This housing carries the shaft of a robot's gesture arm in two 15 × 28 × 7 bearings. Sizes run outward from a 3 mm steel plate with a 32.02 mm bore and four 4.5 mm holes on a 42 mm circle, at 45° to the vertical.

A cover ring seats at 75.5 mm, with four M4 screws on a 64 mm circle, also at 45°. The shaft's flange turns 1 mm beyond; its 5 mm pin, at radius 19 and 3.5 mm inside the end face, must stop the arm within 10° past its 80° of travel, centred on top. A spacer up to 24 mm across goes in from outside. From above, an M8 × 1 sensor with a 13 mm nut looks at it at 25 mm, and a set screw is reached at 42 mm. The torso's shell leaves a gap 66 mm wide at 53 to 58 mm. A visitor's pull puts 42 N m across the shaft. 1,200 a year.

The pull is what counts: bearings far apart see less of it. With one at each end, 71 mm between centres, each takes 42 / 0.071 = 590 N.

Nearly everything is round, so the housing is turned from 6061-T6 bar; slot, holes and pad are milled, and it is anodised. Both bearings stop on the shoulders of a 25 mm bore, which also lets the spacer in. A 32 mm pilot centres the housing in the plate.

The body is 52 mm across, to pass the shell's gap, and a 76 mm flange at the end carries the ring. The plate's two far screws pull 41 mm from the opposite edge: 42 / (2 × 0.041) = 510 N each, which M4 bears easily.

An arc slot, 6 mm wide and 5 mm deep, stops the pin about 6.5° past each end of travel. A small flat seats the sensor's nut, and a 14 mm hole gives access to the set screw.

CAD program (CadQuery, mm):

```python
"""Shoulder housing. z = 0 is the plate's outer face, z runs outward along the shaft, and +y is up."""

import math
import cadquery as cq


def sin(degrees):
    return math.sin(math.radians(degrees))


def cos(degrees):
    return math.cos(math.radians(degrees))


def circle_of(count, diameter, first=0):
    return [(diameter / 2 * cos(first + 360 * k / count), diameter / 2 * sin(first + 360 * k / count)) for k in range(count)]


TRIM_X = 218
RING_X = TRIM_X + 0.5
WEB_X = 143
SEAT_PRESS = 0.01
PILOT_H, BEARING_W, PIN_D, SLOT_DEPTH = 2.5, 7, 5, 5
SHOULDER_DRIVE = dict(shaft=15, bore=10, flat=6.5, flats=2, play=0.08, bearing=28, body=52, pilot=32, bolts=42, length=RING_X - WEB_X, flange=76, outer=64, stop=19, sweep=90)
ANGLE_Z = 25
ANGLE_D = 8
CLOCK_Z = 42
CLOCK_ACCESS = 14
SENSOR_PAD = (25, 16)


def corners(profile):
    """A turned outline of (diameter, z) or (diameter, z, chamfer), as (radius, z) with its chamfers cut."""
    points, out = [cq.Vector(p[0] / 2, p[1], 0) for p in profile], []
    for k, (point, given) in enumerate(zip(points, profile)):
        neighbours = (points[k - 1], points[(k + 1) % len(points)]) if len(given) == 3 else ()
        out += [point + (other - point).normalized() * given[2] for other in neighbours] or [point]
    return [(p.x, p.y) for p in out]


def turned(profile):
    return cq.Workplane("XZ").polyline(corners(profile)).close().revolve(360, (0, 0, 0), (0, 1, 0))


def drive_bolts(drive):
    return circle_of(4, drive["bolts"], 45)


def housing_profile(drive):
    """Both bearings stop on the shoulders of the narrower bore between them."""
    seat, length, clear = drive["bearing"] - SEAT_PRESS, drive["length"], drive["bearing"] - 3
    return [(seat, -PILOT_H, 0.4), (drive["pilot"], -PILOT_H, 0.4), (drive["pilot"], 0), (drive["body"], 0, 0.5), (drive["body"], length - 8), (drive["flange"], length - 8, 0.5),
            (drive["flange"], length, 0.5), (seat, length, 0.4), (seat, length - BEARING_W), (clear, length - BEARING_W), (clear, BEARING_W - PILOT_H), (seat, BEARING_W - PILOT_H)]


TAPPED_DEPTH = 12


def stop_slot(drive):
    """The cutter for the stop pin's slot, down from the housing's end."""
    inner, outer = drive["stop"] - (PIN_D + 1) / 2, drive["stop"] + (PIN_D + 1) / 2
    first, last = 90 - drive["sweep"] / 2, 90 + drive["sweep"] / 2
    return (
        cq.Workplane("XY", origin=(0, 0, drive["length"]))
        .moveTo(outer * cos(first), outer * sin(first))
        .threePointArc((0, outer), (outer * cos(last), outer * sin(last)))
        .tangentArcPoint((inner * cos(last), inner * sin(last)), relative=False)
        .threePointArc((0, inner), (inner * cos(first), inner * sin(first)))
        .tangentArcPoint((outer * cos(first), outer * sin(first)), relative=False)
        .close()
        .extrude(-SLOT_DEPTH)
    )


def housing(drive):
    bolts = cq.Workplane("XY").pushPoints(drive_bolts(drive)).circle(4 / 2).extrude(TAPPED_DEPTH)
    outer = cq.Workplane("XY", origin=(0, 0, drive["length"])).pushPoints(circle_of(4, drive["outer"], 45)).circle(4 / 2).extrude(-9)
    return turned(housing_profile(drive)).cut(bolts).cut(outer).cut(stop_slot(drive))  # the stop pin runs here


def radial_hole(z, diameter):
    """The cutter for a hole on the line of a shoulder's angle sensor, which stands on top of the housing, or beside it."""
    return cq.Workplane("XZ", origin=(0, 0, z)).circle(diameter / 2).extrude(-(SENSOR_PAD[0] + 20))


def flat_on(height, z, length):
    """The cutter for one flat that faces +y, from z up."""
    return cq.Workplane("XY").box(40, 10, length, centered=(True, False, False)).translate((0, height, z))


result = (
    housing(SHOULDER_DRIVE)
    .cut(radial_hole(ANGLE_Z, ANGLE_D))
    .cut(radial_hole(CLOCK_Z, CLOCK_ACCESS))
    .cut(flat_on(SENSOR_PAD[0], ANGLE_Z - SENSOR_PAD[1] / 2, SENSOR_PAD[1]))  # the sensor's nut locks on it
)
```
